- One of three phases in a small brushless motor, joined in delta: coils on three teeth, in series, all wound the same way.
- Datum: motor axis and the core's lower face; x points along the leads. The teeth are at -30, 90 and 210 degrees, 1.3 mm wide, 4 mm high, free from radius 3.8 to 6.35 mm, with a 0.1 mm coat. Tooth pitch is 40 degrees; neighbouring coils share each slot equally.
- Ends: soldered joints 2.45 mm below the core, from x = 4 to 6.3 mm. The start goes in the joint at y = -4.3 mm, on its +y side; the finish in the one at y = -2.8 mm, on its -y side.
- Except at its ends, it stays within 1.7 mm below the core. A cap turns 1.9 mm above the core's top.
- Target 4,000 to 5,200 rpm/V, with six pole pairs and about 8.6 µWb a tooth.
- Line current 5 A steady, 14 A for two seconds, in moving air.
- 20,000 a year.

Speed fixes the turns. With N turns a tooth, 9.55 / (0.955 × 6 × 3N × 8.6 µWb) gives about 64,600 / N rpm/V, so 14 turns give 4,600, mid-range.

The wire is 0.3 mm enamelled copper. The turns lie in three layers: seven places along the tooth, then four and four, with the first and last only half turns. The outer layer stays at the wide end of the slot, where it leaves about 0.05 mm to the next coil. Wire of 0.35 mm would not fit this pattern.

One unbroken wire makes all three coils, so nothing is soldered between teeth. It is wound directly on the core and varnished. The links run below the core at the level of the outer end turns, so no copper but the two ends goes lower than 1.6 mm. Bends in the links and ends have a 0.4 mm radius, more than the wire's diameter.

In delta a phase carries up to two thirds of the line current: 3.3 A of the steady 5 A, or 47 A/mm². That relies on the air stream and needs a temperature test.

CAD program (CadQuery, mm):

```python
"""Winding A. The origin is on the motor's axis at its mounting face; the core's lower face is at z = 4.7."""

from math import copysign, cos, radians, sin, sqrt
import cadquery as cq

HEIGHT = 13.2  # mounting face to propeller seat
CAP_H = 3.8
SPIGOT_H = 0.7
STACK = 4
TEETH = 9
CORE_ANGLE = -50  # from the x axis to the slot where the windings start and end
ROOT_R = 3.8
TOOTH_W = 1.3
EPOXY = 0.1  # the stack's powder coat, which the wire lies on, is drawn as a gap
PHASES = 3
WIRE_D, WIRE_PITCH, LAYER_PITCH = 0.3, 0.34, 0.38
LAYERS = [(0, 1, 2, 3, 4, 5, 6), (5, 4, 3, 2), (3, 4, 5, 6)]  # each turn's place along the tooth; the first and last are half turns
END_TURN, TAIL_BEND = 0.7, 0.4
LINK = [(4.9, 29), (4.6, 37), (4.85, 62), (4.05, 85)]  # bends on the way to the next coil: radius, and angle from the tooth
STARTS = [(1, 1, []), (0, 1, [(3.6, -1.4)]), (2, -1, [(4.6, -5.6), (3.5, -3.1), (4.8, -0.7), (3.9, 1.05)])]
ENDS = [(0, -1, [(0.2, -4.85), (-1.8, -4.25), (-2.5, -4.2)]), (2, 1, None), (1, -1, [])]
DROP_X = 2.6  # where the tails rise from the joints; one with None for its bends slopes straight up to its coil
TAB_Y = -4.3
TAB_TOP = 1.5
LEAD_D = 1.1
JOINT_X = 4
JOINT_LAP = 2.3
SLEEVE_T = 0.2
STACK_Z = HEIGHT - CAP_H - SPIGOT_H - STACK
TOOTH_ANGLE = 360 / TEETH
TAIL_Z = STACK_Z - END_TURN - (len(LAYERS) - 1) * LAYER_PITCH
SLEEVED_D = LEAD_D + 2 * SLEEVE_T
JOINT_Z = TAB_TOP + SLEEVED_D / 2
LANES = (TAB_Y + SLEEVED_D, TAB_Y, TAB_Y - SLEEVED_D)


def tooth_angle(tooth):
    return CORE_ANGLE + (tooth + 0.5) * TOOTH_ANGLE


def turned(x, y, z, angle):
    """A point turned about the motor's axis."""
    c, s = cos(radians(angle)), sin(radians(angle))
    return cq.Vector(x * c - y * s, x * s + y * c, z)


def coil(tooth):
    """One coil: where it starts, its end turns as half circles (start, middle, end), and where it ends."""
    legs = []
    for layer, places in enumerate(LAYERS):
        side, rise = (TOOTH_W + WIRE_D) / 2 + EPOXY + layer * LAYER_PITCH, STACK / 2 + END_TURN + layer * LAYER_PITCH
        for place in places:
            x = ROOT_R + EPOXY + WIRE_D / 2 + place * WIRE_PITCH
            legs += [(turned(x, way * side, STACK_Z + STACK / 2, tooth_angle(tooth)), way * rise) for way in (1, -1)]
    legs, arcs = legs[1:-1], []
    for (a, _), (b, rise) in zip(legs, legs[1:]):
        straight = cq.Vector(0, 0, rise - copysign((b - a).Length / 2, rise))
        arcs.append((a + straight, (a + b) * 0.5 + cq.Vector(0, 0, rise), b + straight))
    return legs[0][0], arcs, legs[-1][0]


def leaving(leg):
    """From the first or last leg of a coil down to the level of the links."""
    return [leg, cq.Vector(leg.x, leg.y, TAIL_Z)]


def tail(lane, side, way):
    """The corners of a wire's end, from inside its joint toward the coil."""
    y = LANES[lane] + side * WIRE_PITCH / 2
    raised = [] if way is None else [(DROP_X, y), *way]
    return [cq.Vector(JOINT_X + JOINT_LAP, y, JOINT_Z), cq.Vector(DROP_X, y, JOINT_Z), *(cq.Vector(*corner, TAIL_Z) for corner in raised)]


def rounded(corners):
    """The bends at the inner corners of a polyline, as arcs (start, middle, end)."""
    arcs = []
    for before, corner, after in zip(corners, corners[1:], corners[2:]):
        u, v = (before - corner).normalized(), (after - corner).normalized()
        cos_half, sin_half = sqrt((1 + u.dot(v)) / 2), sqrt((1 - u.dot(v)) / 2)
        setback = TAIL_BEND * cos_half / sin_half
        middle = corner + (u + v).normalized() * (TAIL_BEND / sin_half - TAIL_BEND)
        arcs.append((corner + u * setback, middle, corner + v * setback))
    return arcs


def winding_path(phase):
    """One unbroken wire from a joint, round three teeth, to the joint where the next phase starts: start, bends, end."""
    corners, last_tail = tail(*STARTS[phase]), tail(*ENDS[phase])
    start, bends = corners[0], []
    for tooth in range(phase, TEETH, PHASES):
        first, turns, final = coil(tooth)
        bends += rounded(corners + leaving(first)[::-1]) + turns
        corners = leaving(final) + [turned(r, 0, TAIL_Z, tooth_angle(tooth) + angle) for r, angle in LINK]
    return start, bends + rounded(leaving(final) + last_tail[::-1]), last_tail[0]


phase = 0

start, bends, end = winding_path(phase)
edges, here = [], start
for bend in bends:
    edges += [cq.Edge.makeLine(here, bend[0]), cq.Edge.makeThreePointArc(*bend)]
    here = bend[2]
edges.append(cq.Edge.makeLine(here, end))
path = cq.Workplane(obj=cq.Wire.assembleEdges(edges))

result = (
    cq.Workplane(cq.Plane(origin=start, xDir=(0, 1, 0), normal=(-1, 0, 0)))
    .circle(WIRE_D / 2)
    .sweep(path, transition="transformed")
)
```
